Job: cover the front end of a wound stator so that ten coils, at up to 325 V, turn round the poles without touching iron.

Heights are from the stack's front face, radii from its axis. Poles are 4.4 mm wide, 36° apart, between radii 19.6 and 27.25. Thin slot liners already stand 1.8 mm out of the stack, 0.25 mm off the iron; your part lies on their ends. The coil is 6.7 mm wide inside and builds up 3.3 mm. It must not slip inward or outward off its pole.

A needle up to 1.1 mm wide passes midway between poles. An earthed bracket leaves a ring from 36.6 to 54.6 mm in diameter, with its floor at height 7.5. Wire tension presses the part down; the winding may reach 130 °C. We need 20,000 a year.

The wire's tension must reach the iron without loading only the thin liner ends. Two ribs, 0.9 mm thick, therefore hang 1.8 mm under each bridge, fit between the liners and stand on the pole. They also place the part.

Each bridge is 6.7 mm wide, the coil's inside width, and its top is rounded at 0.9 mm so that the enamel is not bent over an edge. Two rims, 1 mm thick and 4.7 mm high, stand 0.5 mm above the finished coil and keep it from slipping off. On top of the liners they end at 6.5 mm, 1 mm short of the bracket's floor.

Slits 1.6 mm wide at the foot, at their narrowest, let the needle through. They widen upward at 3° a side, and the rims have 0.5° of draft, so a simple two-plate mould releases the part. PBT-GF30 V0 keeps its shape at 130 °C.

The model, in build123d:

```python
"""Front slot insulator."""

import functools
import math
from build123d import *

POLES = 10
POLE_PITCH = 360 / POLES
POLE_0 = 180
POLE_W = 4.4
SHOE_BACK = 19.6
YOKE_D = 54.5
LINER = 0.9
TIP_PLAY = 0.25
LINER_OUT = 1.8  # the liners run right through the stack and stand out of it: 2.7 of creepage from wire to iron through their joint with the front insulator
MOULD_DRAFT = 0.5
RIM, RIM_H = 1, 4.7
MOUTH_W = 1.3  # the slit cutter's inner end, short of the rim, where the slit is 1.6; the winding needle keeps 1.5 between the full coils
SHUT_OFF = 3


def lean(depth, angle):
    return abs(depth) * math.tan(math.radians(angle))


def polar(radius, angle):
    return radius * math.cos(math.radians(angle)), radius * math.sin(math.radians(angle))


POLE_ANGLES = [POLE_0 + POLE_PITCH * k for k in range(POLES)]


def winding_band(inset):
    """The ring between the pole shoes and the yoke, inset from the iron."""
    with BuildSketch() as band:
        Circle(YOKE_D / 2 - inset)
        RegularPolygon(SHOE_BACK + inset, POLES, major_radius=False, rotation=POLE_PITCH / 2, mode=Mode.SUBTRACT)
    return band.sketch


def facing_out(radius, angles):
    """Upright planes round the axis, each looking outward."""
    return [Plane((*polar(radius, a), 0), x_dir=(*polar(1, a + 90), 0), z_dir=(*polar(1, a), 0)) for a in angles]


def coil_former(play, high):
    """Two rims of that height on z = 0, and a round-edged bridge between them over each pole."""
    with BuildPart() as former:
        extrude(winding_band(play + LINER - RIM), amount=high, taper=MOULD_DRAFT)
        extrude(winding_band(play + LINER), amount=high, taper=-MOULD_DRAFT, mode=Mode.SUBTRACT)
        with BuildSketch(*facing_out(SHOE_BACK + play + LINER / 2, POLE_ANGLES)):
            SlotOverall(POLE_W + 2 * (play + LINER), 2 * LINER)
            split(bisect_by=Plane.XZ, keep=Keep.BOTTOM)
        extrude(amount=YOKE_D / 2 - SHOE_BACK - 2 * play - LINER)
    return former.part


def needle_slits(low, high):
    """Between the poles' shoes, for the winding needle; they cut the walls square."""
    deep = 3 * LINER
    wide = MOUTH_W / 2 + lean(deep, POLE_PITCH / 2)
    with BuildPart() as slits:
        with BuildSketch(Plane.XY.offset(low)):
            with PolarLocations(SHOE_BACK + LINER / 2, POLES, start_angle=POLE_PITCH / 2):
                Polygon((0, -MOUTH_W / 2), (deep, -wide), (deep, wide), (0, MOUTH_W / 2), align=None)
        extrude(amount=high - low, taper=-SHUT_OFF)
    return slits.part


@functools.cache
def make_front_slot_insulator():
    """It lies on the liners' ends, z = 0; two ribs under each bridge reach between them and stand on the pole."""
    with BuildPart() as insulator:
        add(coil_former(TIP_PLAY, RIM_H))
        add(needle_slits(0, RIM_H), mode=Mode.SUBTRACT)
        with BuildSketch():
            with PolarLocations(SHOE_BACK + TIP_PLAY, POLES):
                with GridLocations(0, POLE_W + TIP_PLAY - LINER, 1, 2):
                    Rectangle(YOKE_D / 2 - SHOE_BACK - 3 * TIP_PLAY, LINER, align=(Align.MIN, Align.CENTER))
        extrude(amount=-LINER_OUT, taper=MOULD_DRAFT)
    return insulator.part


result = make_front_slot_insulator()
```
